Lower housing of a classroom robot's controller. Origin: centre of the underside; y lengthwise, z up. Footprint at most 56 x 88 mm; the cover takes over at z 24, but at z 25.2 on the long sides between y -26.5 and 26.5, under the sockets.

Inside:
- Battery pack from below, 41.8 x 73.8 mm up to z 1.2 and 39.8 x 71.8 mm above, 19.7 mm high, with a key 1.8 mm wide reaching y -39. Mid-length on each long side is a latch 13 mm wide: finger pad up to z 7.2, springy barb hooking at z 9.05 and reaching x 26.3.
- Circuit board, 1.2 mm, underside at z 24. The cover's bosses stand on it at x ±14, y ±24, with 1.8 mm pilots. Four spring contacts point down at y -29.4, in a block 10.2 x 2.5 mm.
- Six sockets on top of the board, 10.4 mm wide, at y -16, 0 and 16 along each long side, with their mouths flush with the wall. Each has a groove 5 mm wide and 0.8 mm high in its underside, for a key on the wall.
- Speaker, 18 x 2.5 x 13 mm, facing the wall at y 44, centred at z 8.5.

4.8 mm building pins, gripping 8 mm deep, enter from below at x ±24, y ±40, and should fit the walls on an 8 mm grid. Each lets go at 25 N. Make 200,000 a year.

The pack fills most of the footprint, so the body is two boxes in one: an outer shell with 1.2 mm walls, and a battery bay of 42.2 x 74.2 mm inside it. The bay's roof at z 20 is the deck that carries the circuit board. ABS takes the snapping of pins and latches. The core forms the bay, and four slides form the walls with their holes.

Four posts on the deck hold the board at z 24. Screws pass up through them into the cover, with their heads sunk in the bay's roof, so the battery hides them.

A bar over each latch opening, from z 7.4 to 9, catches the barb. The pocket's side walls stand 13.4 mm apart at that height, as the opening below does, which leaves the 13 mm latch 0.2 mm on each side; at 12.9 mm it would catch on them before it clicks in. The bar runs into both walls. A channel at one end takes the pack's key, so it enters only one way round. A window in the deck lets the contacts through.

Pin holes stand in columns of three at z 4, 12 and 20, in seats between shell and bay. The speaker sits in guides and sounds through three slots under its wall. With their draft, the guides at its sides are 18.5 mm apart at its top and 18.2 mm at its foot, so the 18 mm speaker drops to its seat. With each guide's face 0.2 mm further in, they would be only 17.8 mm apart at the foot, and the speaker would jam some 9 mm above its seat.

CAD program (FreeCAD, mm):

```python
"""Hub body."""

import math
import FreeCAD as App
import Part
from FreeCAD import Vector

SIDES = -1, 1
CORNERS = [(a, b) for a in SIDES for b in SIDES]
PITCH = 8
CELL = PITCH / 2
PLAY = 0.1  # every face stands this far inside its cell
HALF = CELL - PLAY
HOLE_D = 4.9
RECESS_D = 6.2
LAND = 3.1  # from the middle of a hole to the floor of its recess
LIP_SLOT = 1
BLIND = CELL + LAND  # from a cell's face to that slot
CORE_OUT, CORE_H = ((0.9, 2.7), (0.2, 1.4)), 2.5  # half of a core-out between two holes, and its depth
DRAFT = 0.6
LEAN = math.tan(math.radians(DRAFT))
LEAD_IN = 0.3
WALL, RIB = 1.2, 1.1  # of all shells
CLEAR_D = 2.5
WELL_D = 4.7
HUB_X = 28 - PLAY
HUB_Y = 44 - PLAY
HUB_SEAM = 24
HUB_R = 3.2
HUB_CORNERS = [(a * 3 * PITCH, b * 5 * PITCH) for a, b in CORNERS]
HUB_LEVELS = CELL, CELL + PITCH, CELL + 2 * PITCH
SIDE_COLUMN_Y, END_COLUMN_X, LOW_HOLE_Y, COLUMN_HALF, COLUMN_TOP = 32, 16, 16, 3.6, 23.6
SIDE_POCKET, SIDE_POCKET_RIB, CORNER_SLIT = (7, 5.4, 5), 0.9, (22, 38.5)
BAY_X, BAY_Y, BAY_TOP, BAY_R = 21.1, 37.1, 20, 1.5
DECK_TOP = BAY_TOP + WALL
BOARD_Z = HUB_SEAM
BOARD_T = 1.2
BOARD_TOP = BOARD_Z + BOARD_T
HUB_SCREWS = [(a * 14, b * 24) for a, b in CORNERS]
HUB_SCREW_Z = 22.1
PORTS_Y = (-16, 0, 16)
PORT_KEY = (5, 0.8)
PORT_RISE = 26.5, 29  # the body's wall rises under the ports between these two y
SPEAKER, SPEAKER_Y, SPEAKER_Z, SOUND_SLOT = (18, 2.5, 13), 39.8, 8.5, (4, 1.4)
LATCH_W = 13
LATCH_H = 7.2
CATCH_X = 25.8
CATCH_TOP = 9
LATCH_R = 2
PACK_X = 19.9
PACK_KEY_END = -39  # a rib on the pack's contact end runs in a channel of the bay; turned round, it meets the hub's underside
CONTACT_Y = -29.4
CONTACT_WINDOW = (11.5, 4)


def row(count, step):
    return [(k - (count - 1) / 2) * step for k in range(count)]


def about(half, middle=0):
    return middle - half, middle + half


def facing(at, way, across=None):
    """A place whose z points along way."""
    z = Vector(*way)
    if across is None:
        return App.Placement(Vector(*at), App.Rotation(Vector(0, 0, 1), z))
    x = Vector(*across)
    return App.Placement(Vector(*at), App.Rotation(x, z.cross(x), z, "ZXY"))


def up(column, z):
    """The place at height z of a column."""
    return column * App.Placement(Vector(z, 0, 0), App.Rotation())


def put(shape, places):
    """A copy of the shape at each place."""
    return [shape.transformed(place.toMatrix()) for place in places]


def block(x, y, z):
    """A box between two values on each axis."""
    (x0, x1), (y0, y1), (z0, z1) = sorted(x), sorted(y), sorted(z)
    return Part.makeBox(x1 - x0, y1 - y0, z1 - z0, Vector(x0, y0, z0))


def oblong(x, y, z, r=0):
    """The outline of a rectangle at height z, with round corners if r is given."""
    (x0, x1), (y0, y1) = sorted(x), sorted(y)
    if not r:
        return Part.makePolygon([Vector(x0, y0, z), Vector(x1, y0, z), Vector(x1, y1, z), Vector(x0, y1, z), Vector(x0, y0, z)])
    centres = (x1 - r, y1 - r), (x0 + r, y1 - r), (x0 + r, y0 + r), (x1 - r, y0 + r)
    arcs = [Part.makeCircle(r, Vector(cx, cy, z), Vector(0, 0, 1), 90 * k, 90 * (k + 1)) for k, (cx, cy) in enumerate(centres)]
    edges = []
    for k, arc in enumerate(arcs):
        edges += [Part.makeLine(arcs[k - 1].Vertexes[-1].Point, arc.Vertexes[0].Point), arc]
    return Part.Wire(edges)


def drafted(x, y, z0, z1, r=0):
    """An oblong drawn out from z0 to z1, narrowing by the draft."""
    (x0, x1), (y0, y1) = sorted(x), sorted(y)
    d = LEAN * abs(z1 - z0)
    end = oblong((x0 + d, x1 - d), (y0 + d, y1 - d), z1, r - d if r else 0)
    return Part.makeLoft([oblong(x, y, z0, r), end], True, True)


def post(d, z0, z1, places):
    """Bosses that are d across at z0 and narrow by the draft toward z1."""
    return [Part.makeCone(d / 2, d / 2 - LEAN * (z1 - z0), z1 - z0, Vector(x, y, z0)) for x, y in places]


def rod(d, z0, z1, places):
    return [Part.makeCylinder(d / 2, z1 - z0, Vector(x, y, z0)) for x, y in places]


def blind_pin_hole(past=PLAY):
    """A Technic pin hole cored from one side; it opens into a slot or room, where the pin's lip catches."""
    r = HOLE_D / 2
    hole = Part.makeCone(r - LEAN * (LAND + past), r + LEAN * LAND, 2 * LAND + past, Vector(0, 0, -LAND - past))
    recess = Part.makeCone(RECESS_D / 2, RECESS_D / 2 + LEAN, CELL - LAND, Vector(0, 0, LAND))
    return hole.fuse(recess)


def blind_pin_holes(places, past=PLAY):
    return put(blind_pin_hole(past), places)


def core_out(z, inset=0):
    """The outline of a core-out at height z, drawn in by an inset."""
    (x1, y1), (x0, y0) = CORE_OUT
    slope = (x1 - x0) / (y1 - y0)
    side = inset * math.hypot(1, slope)
    x0, x1 = x0 + slope * inset - side, x1 - slope * inset - side
    y0, y1 = y0 + inset, y1 - inset
    return Part.makePolygon([Vector(x0, y0, z), Vector(x1, y1, z), Vector(-x1, y1, z), Vector(-x0, y0, z), Vector(x0, y0, z)])


def core_outs(places):
    """Pairs of small pockets between two holes that lie along the place's x."""
    z0, z1 = CELL, HALF - CORE_H
    pocket = Part.makeLoft([core_out(z0), core_out(z1, LEAN * (z0 - z1))], True, True)
    return put(pocket, places) + put(pocket.rotated(Vector(0, 0, 0), Vector(0, 0, 1), 180), places)


def hub_columns():
    """The foot of each column of three pin holes, on the cell behind its face; z points out, x up."""
    sides = [facing((a * (HUB_X - HALF), b * SIDE_COLUMN_Y, 0), (a, 0, 0), (0, 0, 1)) for a, b in CORNERS]
    return sides + [facing((a * END_COLUMN_X, b * (HUB_Y - HALF), 0), (0, b, 0), (0, 0, 1)) for a, b in CORNERS]


def hub_wall_holes():
    lows = [facing((a * (HUB_X - HALF), b * LOW_HOLE_Y, CELL), (a, 0, 0)) for a, b in CORNERS]
    return [up(column, z) for column in hub_columns() for z in HUB_LEVELS] + lows


def corner_slit(a, b):
    """Room for the lip of the pin under a corner, cored from the end wall."""
    slit = drafted((-a * CORNER_SLIT[0], -a * (HUB_X + 1)), (BLIND - LEAN * PITCH, BLIND + LIP_SLOT), b * HUB_Y, b * CORNER_SLIT[1])
    return slit.transformed(facing((0, 0, 0), (0, 1, 0), (-1, 0, 0)).toMatrix())


def port_rise():
    """The raised part of the body's long walls, under the ports."""
    top, foot = PORT_RISE
    rises = []
    for x in (HUB_X - WALL, -HUB_X):
        points = [Vector(x, y, z) for y, z in ((-foot, HUB_SEAM), (foot, HUB_SEAM), (top, BOARD_TOP), (-top, BOARD_TOP))]
        rises.append(Part.Face(Part.makePolygon(points + points[:1])).extrude(Vector(WALL, 0, 0)))
    return rises


def latch_corners(x0, x1, gap):
    """What the two round upper corners of a latch's pad leave free between x0 and x1, beyond a gap."""
    half, top = LATCH_W / 2 + gap, LATCH_H + gap
    pad = Part.Face(oblong(about(half), about(top), 0, LATCH_R + gap)).extrude(Vector(0, 0, x1 - x0))
    pad = pad.transformed(facing((x0, 0, 0), (1, 0, 0), (0, 1, 0)).toMatrix())
    return block((x0, x1), about(half + PLAY), (LATCH_H - LATCH_R, top + PLAY)).cut(pad)


x_in, y_in, floor, low = HUB_X - WALL, HUB_Y - WALL, PLAY + WALL, CELL + COLUMN_HALF
x_lip, y_lip, notch = HUB_X + PLAY - BLIND, HUB_Y + PLAY - BLIND, LATCH_W / 2 + 2 * PLAY
x_root, y_root, spread = x_in + LEAD_IN, y_in + LEAD_IN, RIB + LEAN * WALL

body = Part.Face(oblong(about(HUB_X), about(HUB_Y), PLAY, HUB_R)).extrude(Vector(0, 0, HUB_SEAM - PLAY))
body = body.cut(drafted(about(x_in), about(y_in), HUB_SEAM, floor, HUB_R - WALL))
body = body.fuse(port_rise())
body = body.fuse([block((a * x_in, a * HUB_X), about(PORT_KEY[0] / 2 - PLAY, y), (BOARD_TOP, BOARD_TOP + PORT_KEY[1] - PLAY)) for y in PORTS_Y for a in SIDES])
body = body.fuse(drafted(about(BAY_X + spread), about(BAY_Y + spread), floor, DECK_TOP, BAY_R + spread))
body = body.fuse(drafted(about(RIB + spread), (PACK_KEY_END - 2 * PLAY - spread, -BAY_Y), floor, DECK_TOP))
body = body.removeSplitter()

# seats of the pin holes, with a tab on each column that locates the cover
for a, b in CORNERS:
    side, end = about(COLUMN_HALF + LEAN * COLUMN_TOP, b * SIDE_COLUMN_Y), about(COLUMN_HALF + LEAN * COLUMN_TOP, a * END_COLUMN_X)
    body = body.fuse(drafted((a * (x_lip - LEAN * COLUMN_TOP), a * x_root), side, floor, COLUMN_TOP))
    body = body.fuse(drafted(end, (b * (y_lip - LEAN * COLUMN_TOP), b * y_root), floor, COLUMN_TOP))
    body = body.fuse(drafted((a * BAY_X, a * x_root), (b * (LOW_HOLE_Y - COLUMN_HALF), b * SIDE_COLUMN_Y), floor, low))
    body = body.fuse(drafted((a * END_COLUMN_X, a * x_root), (b * SIDE_COLUMN_Y, b * y_root), floor, BLIND, HUB_R - WALL))
    body = body.fuse(block((a * (x_in - PLAY - RIB), a * (x_in - PLAY)), about(LAND, b * SIDE_COLUMN_Y), (COLUMN_TOP, BOARD_TOP)))
    body = body.fuse(block(about(LAND, a * END_COLUMN_X), (b * (y_in - PLAY - RIB), b * (y_in - PLAY)), (COLUMN_TOP, BOARD_TOP)))
body = body.removeSplitter()

# the latches' pockets: side walls clear of the latch, and the bar that each barb catches on, which runs into them
for a in SIDES:
    for b in SIDES:
        body = body.fuse(drafted((a * BAY_X, a * x_root), (b * (notch - LEAN * LATCH_H), b * (notch + RIB)), floor, CATCH_TOP))
    body = body.fuse(block((a * CATCH_X, a * x_root), about(notch + LEAD_IN), (LATCH_H, CATCH_TOP)))
    body = body.cut(drafted((a * PACK_X, a * (HUB_X + 1)), about(notch + LEAN * LATCH_H), 0, LATCH_H + 2 * PLAY))
    body = body.fuse(latch_corners(a * (x_in + 2 * PLAY), a * HUB_X, 2 * PLAY))
body = body.removeSplitter()

# the speaker's guides, and its sound slots, which run out under the end wall
half, front, (foot, head) = SPEAKER[0] / 2, SPEAKER_Y + SPEAKER[1] / 2, about(SPEAKER[2] / 2, SPEAKER_Z)
for a in SIDES:
    body = body.fuse(drafted((a * (half + PLAY), a * (half + RIB + LEAD_IN)), (BAY_Y + RIB / 2, y_root), floor, head))
    body = body.fuse(drafted((a * (half - WALL), a * (half + RIB)), (BAY_Y + RIB / 2, y_root), floor, foot))
    body = body.fuse(drafted((a * (half - WALL + PLAY), a * (half + RIB - PLAY)), (front - PLAY, y_root), foot, head))
body = body.cut([block(about(SOUND_SLOT[0] / 2, x), (front - SOUND_SLOT[1], HUB_Y), (0, floor)) for x in row(3, SOUND_SLOT[0] + WALL)])
body = body.removeSplitter()

# battery bay, with the channel for the pack's key, and the windows for the contacts and for the lips of the top pins
body = body.cut(drafted(about(BAY_X), about(BAY_Y), PLAY, BAY_TOP, BAY_R))
body = body.cut(drafted(about(RIB), (PACK_KEY_END - 2 * PLAY, 0), PLAY, BAY_TOP))
body = body.cut(block(about(CONTACT_WINDOW[0] / 2), about(CONTACT_WINDOW[1] / 2, CONTACT_Y), (BAY_TOP, DECK_TOP)))
body = body.cut(put(block((BAY_TOP - PLAY, DECK_TOP + PLAY), about(RECESS_D / 2), (-LAND - RIB, -LAND)), hub_columns()))
body = body.fuse(post(WELL_D + 2 * RIB, DECK_TOP, BOARD_Z, HUB_SCREWS))
body = body.cut(rod(WELL_D, BAY_TOP, HUB_SCREW_Z, HUB_SCREWS))
body = body.cut(rod(CLEAR_D, HUB_SCREW_Z, BOARD_Z, HUB_SCREWS))
body = body.removeSplitter()

# pin holes in the four walls and under the four corners
body = body.cut(blind_pin_holes(hub_wall_holes(), LEAD_IN))
body = body.cut(core_outs([up(column, z + CELL) for column in hub_columns() for z in HUB_LEVELS[:2]]))
between = [facing((a * HUB_X, b * (LOW_HOLE_Y + PITCH), CELL), (a, 0, 0), (0, 1, 0)) for a, b in CORNERS]
for s in SIDES:
    pocket = drafted((s * SIDE_POCKET_RIB / 2, s * SIDE_POCKET[0] / 2), about(SIDE_POCKET[1] / 2 - PLAY), 0, -SIDE_POCKET[2])
    body = body.cut(put(pocket, between))
body = body.cut(blind_pin_holes([facing((*at, CELL), (0, 0, -1)) for at in HUB_CORNERS]))
body = body.cut([corner_slit(a, b) for a, b in CORNERS])

result = body.removeSplitter()
Part.show(result)
```
